A showroom rack holds spare robot tools on forks that reach out over both sides. The rack's body is a sheet box, open at the top; this part closes it and carries the forks. Datum: the middle of the box, heights from the bench.

- Box: 170 mm (x) by 276 mm (y) outside, upper edge at 249.
- M3 nuts in its two y-facing walls, at x = ±55, height 243.
- The forks and their strips lie on a flat top at 253. M5 screws with nuts hold them at x = ±78, y = ±49, ±105 and ±131.
- Load: up to two tools of 1.5 kg on one side, 203 mm from the middle.
- Visitors see it and touch it: no open edges on top, black like the box.
- A few a year.

For a few a year I want no tooling: 2 mm DC01 sheet, laser-cut, with four skirts bent down 25 mm and the corners welded shut, then powder coated. The skirts hide the box's edge and stiffen the top.

Over the 170 mm width and the 276 mm length alike the skirts have 0.5 mm of play each side, so the lid is 277 mm long inside and 281 outside. At 276 mm inside it wouldn't go on: powder on the four faces that meet there takes up about 0.3 mm. The M3 screws draw box and skirts together. The underside is at 251, so the box's edge ends 2 mm below it and clears the inside bends. The four screws therefore carry the load: 3 kg at 203 mm is 6 Nm, which over 110 mm gives 27 N a screw. The tools' weight, 29 N over four screws, adds 7 N on the loaded side: 34 N a screw there, which is still little for an M3.

The twelve 5.5 mm holes for the forks are drilled in a jig after bending. They end less than 3 mm from the bend, where holes cut in the flat would be pulled oval.

The corners are closed for the sake of visitors' hands: skirts that stopped where the bends do would leave a notch of 4.5 by 4.5 mm with cut edges at each. Below the bends every skirt therefore runs on 2.5 mm at both ends, so that they meet. The corners are welded shut inside and out, so that 2 mm is left when they are ground to a radius of 4.5 mm before coating. The box's own corners are bent to a radius of 4 mm, and clear the weld inside.

The part in OpenSCAD (millimetres):

```openscad
// Rack lid.

$fn = 96;

CLEAR_3 = 3.4;
CLEAR_5 = 5.5;
RACK_WIDE = 170;
RACK_DEEP = 276;
RACK_HIGH = 253;
SHEET = 2;
LID_SKIRT = 25;
LID_SCREWS = 110;
LID_SCREW_AT = 10;
LID_PLAY = 0.5;
FORK_SCREW = 78;
FORK_SCREWS = 56;
DOCK_Y = 77;
CORNER_SCREWS = 262;

eps = 0.01;
inner = SHEET + LID_PLAY;
outer = 2 * SHEET + LID_PLAY;
foot = RACK_HIGH - LID_SKIRT;


// A block with upright corners of radius r, and its top edge rounded by bend.
module block(r, bend, bottom, top) {
    hull()
        for (x = [-1, 1], y = [-1, 1])
            translate([x * (RACK_WIDE / 2 - SHEET), y * (RACK_DEEP / 2 - SHEET), 0])
                rotate_extrude()
                    polygon([
                        [0, bottom],
                        [r, bottom],
                        for (i = [0 : 24])
                            let (a = i * 90 / 24)
                            [r - bend + bend * cos(a), top - bend + bend * sin(a)],
                        [0, top]
                    ]);
}


module top_hole() {
    translate([0, 0, RACK_HIGH - SHEET - eps])
        cylinder(d = CLEAR_5, h = SHEET + 2 * eps);
}


module lid_holes() {
    for (side = [-1, 1])
        translate([side * LID_SCREWS / 2, 0, RACK_HIGH - LID_SCREW_AT])
            rotate([90, 0, 0])
                cylinder(d = CLEAR_3, h = RACK_DEEP + 2 * (SHEET + LID_PLAY) + 2 * eps, center = true);
}


module top_holes() {
    for (turn = [0, 180])
        rotate([0, 0, turn])
            for (x = [-1, 1], y = [-1, 1])
                translate([x * FORK_SCREW, y * FORK_SCREWS / 2 - DOCK_Y, 0])
                    top_hole();
    for (x = [-1, 1], y = [-1, 1])
        translate([x * FORK_SCREW, y * CORNER_SCREWS / 2, 0])
            top_hole();
}


module rack_lid() {
    difference() {
        block(outer, 2 * SHEET, foot, RACK_HIGH);
        // Inside radius of one thickness
        block(inner, SHEET, foot - eps, RACK_HIGH - SHEET);
        lid_holes();
        top_holes();
    }
}


rack_lid();
```
